- First link after the elbow drive of a left exoskeleton arm. It carries an adjustable forearm. 20 a year.
- Datum: elbow axis; x down the forearm, z outward; the drive's output face at z 97 looks inward.
- Drive output: 42 mm pilot, M3 threads and one 3 mm dowel on a 52 mm circle in 22.5° steps. The dowel is at 180°; 0° is free for a cable.
- A 5 mm stop pin in the fixed part reaches 4.5 mm past the output face, on 36.5 mm radius, up the limb when the arm is straight. The elbow must bend from 0 to 140° and never backward.
- Runner: a strip 36 mm wide on the outer side, from x 84 down, with M5 threads at x 92 and 110. It is set from 25 mm shorter to 15 mm longer, and clamped.
- A 3.6 mm cable comes out of the drive and must leave outward, before the runner. It must also clear the fixed part's plate, which lies 0.5 mm outside the output face, 42 mm in radius round the axis and 66 mm wide up the limb, and swings over this link as the elbow bends.
- Cover: over the outer side, held by an M3 screw in each flank at x 56, z 92.
- Load: 5 kg, 390 mm from the axis; drive peak 64 N m.

With the arm out sideways the load bends this link across its thickness, which decides that thickness. It is a 10 mm plate of 6061, milled from both sides, 52 mm wide with a 78 mm hub.

A groove 2 mm deep guides the runner, and a 5.5 mm slot lets its two clamp screws travel 40 mm; the slot's ends stop them. There 46.5 × 8 mm remain. About 20 N m gives 20,000 / (46.5 × 8² / 6) = 40 MPa, far under the yield of about 275.

Fourteen M3 screws hold the hub, their heads sunk 3.5 mm on the patient's side. The cable lies in a groove 9 mm wide and 6.5 deep, and comes up through a 16 mm well at x 51, ahead of the runner. At 140° the fixed part's plate covers half of the well: its edge runs 33 mm from its middle line, and the well's centre lies 51 × sin 40° = 33 mm from that line. The 3.6 mm cable leaves through the other half, 8 mm deep, on the side away from the bend.

The stop pin runs in an arc at the hub's rim, 5 mm deep. One end meets it with the arm straight, the other at 140°. This makes the link left-handed. On a forearm shortened by more than 4 mm the elbow doesn't reach 140°: a lug on the runner meets the edge of the fixed part's plate first, at 125° when shortest. This link allows the full bend; the runner and what it carries would have to be cut back. Two M3 threads in the flanks take a cover.

CAD program (OpenSCAD, mm):

```openscad
// Forearm link.

$fn = 96;
eps = 0.01;

J6_R = 97;
FORE_RANGE = [-25, 15];
ELBOW_FLEXION = 140;
HUB_R = 39;
GROOVE_W = 9;
GROOVE_DEPTH = 8;
FORE_T = 10;
FORE_HALF = 26;
FORE_END = 134;
FORE_GROOVE = 2;
FORE_LOCKS = [92, 110];
RUNNER_HALF = 18;
RUNNER_TOP = 84;
CABLE_WELL = [51, 16];  // place and size: the cable leaves its groove here, sideways, clear of the bent elbow and of the runner
SLEEVE_FROM = 46;
STOP_PIN = 5;
STOP_REACH = 4.5;

// The diameters of the large drive
OD = 80;
FLANGE = 60;
PILOT = 42;
PLACES = 16;  // on the output's screw circle: one is the dowel, one the cable groove
OUT_PCD = FLANGE - 8;
MOUNT_PCD = OD - 7;

// M3 and M5 screws
PITCH_3 = 0.5;
CORE_3 = 2.5;
CLEAR_3 = 3.4;
CLEAR_5 = 5.5;
COUNTERBORE_3 = 6;
COVER_THREAD = 7.5;
DOWEL = 3;
HUB_GRIP = 6.5;  // What is left of a hub under its screws' heads.

FORE_IN = J6_R - FORE_T;
RUNNER_IN = J6_R - FORE_GROOVE;

// A hole down from the origin.
module drill(d, depth) {
    translate([0, 0, -depth]) cylinder(d = d, h = depth + eps);
}

// A thread, and under it the run-out of its core drill.
module tap_3(depth) {
    drill(3, depth);
    drill(CORE_3, depth + 2 * PITCH_3);
}

// A slot along x between the centres of its ends.
module slot(first, last, width) {
    hull()
        for (x = [first, last])
            translate([x, 0]) circle(d = width);
}

// A round end on the origin with a narrower strip along x.
module keyhole(radius, half, length, blend = 12) {
    offset(r = -blend, $fn = 192) offset(delta = blend) {
        circle(radius, $fn = 192);
        translate([0, -half]) square([length, 2 * half]);
    }
}

// Part of a ring, half degrees to each side of start.
module sector(inner, outer, half, start = 0) {
    intersection() {
        difference() {
            circle(outer, $fn = 192);
            circle(inner, $fn = 192);
        }
        polygon([
            [0, 0],
            for (k = [-3:3])
                2 * outer * [cos(start + half * k / 3), sin(start + half * k / 3)]
        ]);
    }
}

// The way of a stop pin in the face that turns past it, open toward the hub's rim:
// the pin meets its ends at these two angles.
module stop_rebate(ends, radius = MOUNT_PCD / 2, depth = STOP_REACH + 0.5) {
    translate([0, 0, -depth])
        linear_extrude(depth + eps)
            offset(r = STOP_PIN / 2 + 0.05)
                sector(radius - 0.3, HUB_R + 0.3, abs(ends[1] - ends[0]) / 2, (ends[0] + ends[1]) / 2);
}

// What a drive turns: the bore on its pilot, its screws and dowel, and a groove that long for the cable.
module drive_hub(thickness, groove) {
    r = PILOT / 2;
    rotate_extrude($fn = 192)
        polygon([
            [0, eps], [r + 0.5 + eps, eps], [r, -0.5],
            [r, 0.5 - thickness], [r + 0.5 + eps, -thickness - eps], [0, -thickness - eps]
        ]);

    for (k = [1:PLACES - 1])
        if (k != PLACES / 2)
            rotate(k * 360 / PLACES)
                translate([OUT_PCD / 2, 0, -thickness])
                    rotate([180, 0, 0]) {
                        drill(CLEAR_3, thickness + eps);
                        drill(COUNTERBORE_3, thickness - HUB_GRIP);
                    }
    translate([-OUT_PCD / 2, 0, 0]) drill(DOWEL + 0.05, thickness + eps);

    depth = min(GROOVE_DEPTH, thickness - 3.5);
    translate([0, 0, -depth])
        linear_extrude(depth + eps)
            slot(GROOVE_W / 2, groove - GROOVE_W / 2, GROOVE_W);
}

// A slot whose ends stop the clamp screws.
module clamp_slot(screws, travel, size, clear, depth) {
    play = (clear - size) / 2;
    translate([0, 0, -eps])
        linear_extrude(depth + 2 * eps)
            slot(screws[0] + travel[0] + play, screws[1] + travel[1] - play, clear);
}

// The runner's groove
module runner_groove() {
    length = 2 * (FORE_END - RUNNER_TOP - FORE_RANGE[0] + 2);
    width = 2 * RUNNER_HALF + 0.2;
    translate([FORE_END, 0, RUNNER_IN])
        linear_extrude(FORE_GROOVE + eps)
            offset(r = 8) offset(delta = -8)
                square([length, width], center = true);
}

module sleeve_screws() {
    for (j = [-1, 1])
        translate([SLEEVE_FROM + 10, j * FORE_HALF, FORE_IN + FORE_T / 2])
            rotate([-j * 90, 0, 0])
                tap_3(COVER_THREAD);
}

// The left one. Its stop keeps the elbow from bending backward.
module forearm_link() {
    difference() {
        translate([0, 0, FORE_IN])
            linear_extrude(FORE_T)
                keyhole(HUB_R, FORE_HALF, FORE_END);
        runner_groove();
        translate([0, 0, J6_R]) {
            drive_hub(FORE_T, groove = CABLE_WELL[0]);
            translate([CABLE_WELL[0], 0, 0]) drill(CABLE_WELL[1], FORE_T - 3.5);
            stop_rebate([180, 180 + ELBOW_FLEXION]);
        }
        translate([0, 0, FORE_IN])
            clamp_slot(FORE_LOCKS, FORE_RANGE, 5, CLEAR_5, FORE_T);
        sleeve_screws();
    }
}

forearm_link();
```
